- One sits round each of four M10 bolts that hold a plastic brush to its metal hub. It has to keep the bolt tight and pass on the driving torque.
- Datum: the hub's face. An HDPE disc, 25 mm thick, lies against it; a polyamide brush ring, 12 mm thick, lies against the disc. A large washer, 30 mm across, closes the stack.
- The plastics should be nipped lightly, with no play.
- The bolts stand on a 100 mm circle; holes in both plastics can be up to 20 mm.
- Bolt tension about 15 kN; torque on the brush up to 56 N m.
- Sea water; taken apart at each brush change. 120 a year.

Plastic under a tight bolt creeps and the tension fades. A metal sleeve from washer to hub carries it instead. It is 36.8 mm long in a 37 mm stack, so at nominal sizes the plastics are squeezed by 0.2 mm. With ±0.2 mm on each plastic the stack runs from 36.6 to 37.4 mm: anything from 0.2 mm of play to 0.6 mm of squeeze. So at each brush change measure disc and ring together, and the sleeves too, which may have been shortened for an earlier brush. The stack should be 0.1 to 0.3 mm longer than the sleeves. If it is longer than that, skim the disc until 0.2 mm is left; if it is shorter, face all four sleeves to 0.2 mm less than the stack.

The sleeve is 316 tube, 16 mm outside and 11 mm inside, cut and then faced on the lathe because its length sets the squeeze. Its section is 106 mm², so 15 kN gives 141 MPa, under the steel's yield of about 205.

The same outside diameter drives the brush, so the holes in both plastics are 16.5 mm and not the full 20. At 56 N m on a 50 mm radius each of the four takes 280 N, spread over the full thickness of both plastics and not on a bolt's thread. The plain shape has no right way up, which suits work on a wet deck.

The model, in OpenSCAD:

```openscad
// Disc sleeve.

$fn = 96;

DISC_T = 25;
DISC_SLEEVE_D = 16;
DISC_SQUEEZE = 0.2;
RING_T = 12;
CLEAR_10 = 11;

DISC_SLEEVE_L = DISC_T + RING_T - DISC_SQUEEZE;

eps = 0.01;

difference() {
    cylinder(d = DISC_SLEEVE_D, h = DISC_SLEEVE_L);
    translate([0, 0, -eps])
        cylinder(d = CLEAR_10, h = DISC_SLEEVE_L + 2 * eps);
}
```
